This gear wheel is the slow side of the middle stage in an actuator's three-stage reducer. 5,000 a year.

- Driving pinion: hardened steel, 9 teeth, module 0.3, pressure angle 25 degrees, profile shift +0.25, centre distance 4.8 mm. The stage reduces by 2.56.
- The wheel turns a hardened steel pinion on its own axis. That pinion's end is an 8-tooth spline, 2.4 mm over its shortened teeth.
- Torque: 13.4 mN m at peak load, 20 mN m in a short jam. About 3,000 rpm.
- Room along the axis: 3.4 mm between a fixed boss and the next gear.
- Room to the side: a 6 mm round bearing, 6.9 mm from the wheel's axis.
- Quiet running, greased, up to 60 C. The wheel must not slip or need fitting by hand.

At this torque the wheel can be plastic, which runs quietly against steel and needs no hobbing. I mould acetal straight over the pinion's spline: the teeth lock the two together, and nobody has to press or align them.

The ratio sets 23 teeth. A shift of -0.25 matches the pinion's and keeps the centre distance. The tips measure 7.35 mm, which clears the bearing by 0.2 mm.

Width is settled by the tooth roots. 13.4 mN m on a 3.45 mm radius is 3.9 N. At 3 mm width, with a form factor of 0.3 and a notch factor of 1.5, that makes 22 MPa, under the 25 MPa or so that acetal bears lastingly. At 2 mm it would be 32 MPa. A jam reaches 32 MPa, which is tolerable only briefly.

The mould's gate sits in a 0.4 mm deep well, so its scar cannot rub on a neighbour.

The part in CadQuery (millimetres):

```python
"""Second wheel."""

import math
import cadquery as cq

MODULE, PRESSURE_ANGLE, BACKLASH, ROOT_ROUND = 0.3, 25, 0.025, 0.09  # the steep flank thickens the roots of the plastic teeth
SHIFT, TIP_CUT = 0.25, 0.06  # the tip cut comes off a pinion's diameter, to leave a land on its teeth
THIRD_PINION = (8, SHIFT)  # teeth, shift
SECOND_WHEEL = (23, -SHIFT)
SECOND_W = 3
SPLINE_H = 0.3  # the pinions' teeth, turned down to this height, are driven by the wheels moulded over them
GATE_R, GATE_WELL_D, GATE_WELL_H = 2.05, 0.9, 0.4  # a wheel's gate is sunk below its face


def polar(r, angle):
    return r * math.cos(math.radians(angle)), r * math.sin(math.radians(angle))


def gear_outline(gear):
    """Involute teeth with rounded roots, the first on +x."""
    teeth, shift = gear
    pitch, angle = MODULE * teeth / 2, math.radians(PRESSURE_ANGLE)
    base, root, tip = pitch * math.cos(angle), root_d(gear) / 2, tip_d(gear) / 2
    half = (MODULE * (math.pi / 2 + 2 * shift * math.tan(angle)) - BACKLASH) / (2 * pitch) + math.tan(angle) - angle
    foot = root + ROOT_ROUND
    radii = [base + (tip - base) * f for f in (0, 0.1, 0.35, 0.65, 1)]
    slopes = [math.acos(base / r) for r in radii]
    halves = [math.degrees(half - math.tan(a) + a) for a in slopes]
    land = halves[0] + math.degrees(ROOT_ROUND / root)

    # the middle of a root's round, which leaves the flank radially
    inward = foot - root * math.cos(ROOT_ROUND / root)
    across = root * math.sin(ROOT_ROUND / root)
    chord, turn = math.hypot(inward, across), math.atan2(across, inward)
    x, y = foot - chord / 2, chord / 2 * math.tan(turn / 2)
    round_r, round_angle = math.hypot(x, y), halves[0] + math.degrees(math.atan2(y, x))

    flank = list(zip(radii, halves))
    outline = cq.Workplane("XY").moveTo(*polar(root, -land))
    for k in range(teeth):
        middle = 360 * k / teeth
        outline = (
            outline
            .threePointArc(polar(round_r, middle - round_angle), polar(foot, middle - halves[0]))
            .lineTo(*polar(base, middle - halves[0]))
            .spline([polar(r, middle - h) for r, h in flank[1:]], includeCurrent=True)
            .threePointArc(polar(tip, middle), polar(tip, middle + halves[-1]))
            .spline([polar(r, middle + h) for r, h in flank[-2::-1]], includeCurrent=True)
            .lineTo(*polar(foot, middle + halves[0]))
            .threePointArc(polar(round_r, middle + round_angle), polar(root, middle + land))
            .threePointArc(polar(root, middle + 180 / teeth), polar(root, middle + 360 / teeth - land))
        )
    return outline.close()


def tip_d(gear):
    teeth, shift = gear
    return MODULE * (teeth + 2 + 2 * shift) - (TIP_CUT if shift > 0 else 0)


def root_d(gear):
    teeth, shift = gear
    return MODULE * (teeth - 2.5 + 2 * shift)


def spline_d(pinion):
    return root_d(pinion) + 2 * SPLINE_H


def wheel_body(gear, width):
    well = (
        cq.Workplane("XY", origin=(GATE_R, 0, width))
        .circle(GATE_WELL_D / 2)
        .extrude(-GATE_WELL_H)
    )
    return gear_outline(gear).extrude(width).cut(well)


gear = SECOND_WHEEL
width = SECOND_W
pinion = THIRD_PINION

spline = (
    gear_outline(pinion)
    .extrude(width)
    .intersect(cq.Workplane("XY").circle(spline_d(pinion) / 2).extrude(width))
)

result = wheel_body(gear, width).cut(spline)
```
